A loop of hoses and cables rolls round a robot's forearm inside a drum made of two half shells. This is the half through which the lines enter. Heights run from the drum's base face, angles from one seam.

- Two rings, 266 mm outside, carry the shell. Each has M5 screws at 22.5, 67.5, 112.5 and 157.5°, at heights of 7.5 and 308 mm.
- A collar of 270.4 mm bore slips over the outside from 292 mm up.
- The opposite half meets it at 0 and 180°.
- The lines enter as a 40 mm bundle at 72 mm height. They run straight, 105 mm from the axis, and cross the wall between 129 and 160°. A rubber strip for 2 mm sheet lines the opening.
- Light rubbing inside, spatter outside.
- 1,500 a year.

Between the rings and the collar there is just over 2 mm, so the wall is 2 mm sheet. DC01 steel rolls easily and stands up to spatter. The blank is laser-cut with all its holes and then rolled to 133 mm inside radius, so no tool is needed for the opening.

The shell covers 179° and leaves half a degree at each seam, about 1 mm, so the two halves never fight each other. It starts 0.5 mm above the base face and is 321.5 mm high, which takes it past the upper screw row and under the collar.

The opening runs from 119 to 171° and from 38 to 106 mm up. That leaves 10° or more beside the bundle and 14 mm above and below it, before the rubber strip takes its share. Eight 5.5 mm holes take the M5 screws. The lines rub across the seams as the loop rolls, and edges left as the laser cuts them could cut into hoses and cables. So the inside corners at both seams are deburred and rounded to 0.5 mm before painting. The opposite half's designer is asked to round its corners alike.

The part in CadQuery (millimetres):

```python
"""Drum inlet shell. z = 0 lies 318 mm below the drum's base face, which is at CASE_FRONT."""

import math
import cadquery as cq

UP = (0, 0, 1)


def polar(r, angle):
    return r * math.cos(math.radians(angle)), r * math.sin(math.radians(angle))


CLEAR = {3: 3.4, 4: 4.5, 5: 5.5, 6: 6.6, 8: 9, 10: 11, 12: 13.5, 16: 17.5, 20: 22}
CASE_FRONT = 318
DRUM_R, DRUM_T, DRUM_FOOT, DRUM_TOP, DRUM_RING_T, DRUM_GAP = 133, 2, CASE_FRONT + 0.5, 640, 15, 0.5  # the gap is half the seam, in degrees
DRUM_INLET = (119, 171, 356, 424)  # angles, heights
DRUM_SEAM_ROUND = 0.5  # on the inside corners at the seams, which the lines rub across; done before painting
DRUM_SCREWS = (22.5, 67.5, 112.5, 157.5)  # angles on each half shell
DRUM_ROWS = (CASE_FRONT + DRUM_RING_T / 2, DRUM_TOP - 14)


def radial(r, angle, z):
    return cq.Plane(origin=(*polar(r, angle), z), xDir=UP, normal=(*polar(1, angle), 0))


def sector(r0, r1, start, end, low, high):
    middle = (start + end) / 2
    return (
        cq.Workplane("XY", origin=(0, 0, low))
        .moveTo(*polar(r0, start))
        .lineTo(*polar(r1, start))
        .threePointArc(polar(r1, middle), polar(r1, end))
        .lineTo(*polar(r0, end))
        .threePointArc(polar(r0, middle), polar(r0, start))
        .close()
        .extrude(high - low)
    )


def make_drum_shell():
    shell = (
        sector(DRUM_R, DRUM_R + DRUM_T, DRUM_GAP, 180 - DRUM_GAP, DRUM_FOOT, DRUM_TOP)
        .edges("|Z")
        .filter(lambda e: math.hypot(e.Center().x, e.Center().y) < DRUM_R + DRUM_T / 2)
        .fillet(DRUM_SEAM_ROUND)
    )
    for angle in DRUM_SCREWS:
        for z in DRUM_ROWS:
            screw = cq.Workplane(radial(DRUM_R + DRUM_T, angle, z)).circle(CLEAR[5] / 2).extrude(-2 * DRUM_T)
            shell = shell.cut(screw)
    return shell.cut(sector(DRUM_R - 1, DRUM_R + 5, *DRUM_INLET))


result = make_drum_shell()
```
